- Holds a drone's 10 g camera and tilts it in flight, from 13° down to 47° up. 5,000 a year.
- Datum: the tilt axis, on the middle plane; y aft, z up; mm.
- Camera: 19 x 19 case, back at y 8, two M2 screws into it at x ±6.2. Its lead leaves the back below the middle.
- Bearings: two fixed steel pins, 2 across, on the axis. They reach inward to x ±9.8 from cheeks whose faces are at x ±12.2.
- Drive: a pushrod of 1 mm wire with bends of 2 mm radius hooks in on the right at y -2.5, z 11.7. It is threaded in after the cradle is mounted. It runs aft, rising at 13.5°, to a servo horn of 12 mm that stays parallel to the crank. The servo stalls at 0.08 N m.
- The picture must not rattle: about half a degree of play in the linkage is the most.
- Nobody will oil it.

Between the camera's case and the cheeks there are 2.7 mm a side, so the cradle is a thin U: a 1.5 mm back, to which the camera is screwed, and two side walls that run from about x 9.7 to 12. The right wall rises past the axis and is also the crank, 12 mm long.

At 47 degrees up the rod pulls at 49 degrees to its best angle, so a stalled servo loads the crank with 0.08 / (0.012 x 0.66) = 10 N. That is little for acetal, which I choose because it runs dry on steel.

Play matters more. A crank hole of 1.05 mm on the 1 mm wire, the same at the servo, and bearings of 2.05 mm on the 2 mm pins have 0.05 mm each. Together they give 0.15 / 12 rad, or 0.72 degrees, near level. At 47 degrees up it grows to 0.72 / 0.66 = 1.09, so these fits alone would miss the target over the whole swing, and at worst have twice the play allowed. A light tension spring therefore draws the crank aft. It hooks from outside into a 1.2 mm hole through the crank's wall at y 4, z 11, just over the camera's case, and runs back over the right cheek, as its coils have no room between cheek and crank. Of the chassis's designer I ask a boss outside that cheek, 4.4 mm across, at x -18, y 26 and up to z -3, where a 2.2 x 6.5 mm screw holds the spring's other end.

From hole to screw it is 18 mm at 47 degrees up and 29 mm at 13 down. I choose a stainless spring of 0.25 mm wire, 2.8 mm across, with 26 coils: 16 mm long when free, with 0.2 N of initial tension and 0.08 N/mm. It pulls with 0.2 + 0.08 x 2 = 0.4 N to 0.2 + 0.08 x 13 = 1.2 N, always the same way. Even the least is nearly four times the camera's weight. That takes up the play in all three, and asks at most 1.2 x 0.011 = 0.013 N m of the servo. Its hook is 7 mm long, to keep the coils off the crank, and the tip stands at most 0.8 mm proud inside, where the rod passes. It goes on after the pushrod. The mould opens along y, across these holes, so I drill them in a jig, with the bearings at 2.05 mm. A wide countersink on the crank's outside lets the wire's bends be worked through. A notch in the back passes the camera's lead.

The part in CadQuery (millimetres):

```python
"""Camera cradle. The moulding, with its bearings drilled to a close fit. The crank's hole is countersunk, so that the pushrod's bends can be worked through it."""

import math
import cadquery as cq

LEAST_DRAFT = 0.6
PIN_HOLE = 2.05
ROD_HOLE = 1.05
WALL = 1.5
CRANK, CRANK_ANGLE = 12, 12
CRANK_PIN = (-CRANK * math.sin(math.radians(CRANK_ANGLE)), CRANK * math.cos(math.radians(CRANK_ANGLE)))
CRADLE_IN, CRADLE_OUT, CAMERA_BACK, CAMERA_SCREW_X = 9.7, 12, 8, 6.2
CRANK_SINK = 3.6
SPRING_HOLE, SPRING_HOLE_D = (4, 11), 1.2  # in the crank, over the camera's case, for the spring that takes up the play


def rise(run, degrees):
    return run * math.tan(math.radians(degrees))


def across(y):
    """The x-z plane at y; it extrudes toward -y."""
    return cq.Workplane("XZ", origin=(0, y, 0))


def moulded_cradle():
    """About the tilt axis."""
    back = CAMERA_BACK + WALL
    part = across(back).rect(2 * CRADLE_OUT, 19).extrude(WALL)
    for hand, top in ((1, [(-3.5, 3.5), (CAMERA_BACK, 9.5), (back, 9.5)]), (-1, [(-5.4, 9), (-5.4, 13), (-3.8, 14.5), (back, 14.8)])):
        inner = CRADLE_IN - 0.1
        wall = (
            across(back)
            .center(hand * (inner + CRADLE_OUT) / 2, 2)
            .rect(CRADLE_OUT - inner, 28)
            .extrude(16, taper=LEAST_DRAFT)
        )
        shape = [(back, -9.5), (CAMERA_BACK, -9.5), (-3.5, -3.5), *top]
        side = cq.Workplane("YZ", origin=(-15, 0, 0)).polyline(shape).close().extrude(30)
        part = part.union(wall.intersect(side))
    screws = across(back).pushPoints([(-CAMERA_SCREW_X, 0), (CAMERA_SCREW_X, 0)]).circle(2.2 / 2).extrude(WALL)
    window = across(back).center(0, -5.25).rect(8, 4.5).extrude(WALL).edges("|Y").fillet(1)
    return part.cut(screws).cut(window)


def crank_mouth():
    return cq.Vector(rise(CAMERA_BACK + WALL - CRANK_PIN[0], LEAST_DRAFT) - CRADLE_OUT, *CRANK_PIN)


pin_hole = cq.Workplane("YZ", origin=(-15, 0, 0)).circle(PIN_HOLE / 2).extrude(30)
rod_hole = cq.Workplane("YZ", origin=crank_mouth().toTuple()).circle(ROD_HOLE / 2).extrude(3)
sink_radius, sink_depth = (CRANK_SINK + 0.4) / 2, CRANK_SINK / 2
rod_sink = cq.Workplane(
    obj=cq.Solid.makeCone(
        sink_radius,
        sink_radius - rise(sink_depth, 45),
        sink_depth,
        crank_mouth() - cq.Vector(0.2, 0, 0),
        cq.Vector(1, 0, 0),
    )
)
spring_hole = cq.Workplane("YZ", origin=(-13, *SPRING_HOLE)).circle(SPRING_HOLE_D / 2).extrude(4)

result = moulded_cradle().cut(pin_hole).cut(rod_hole).cut(rod_sink).cut(spring_hole)
```
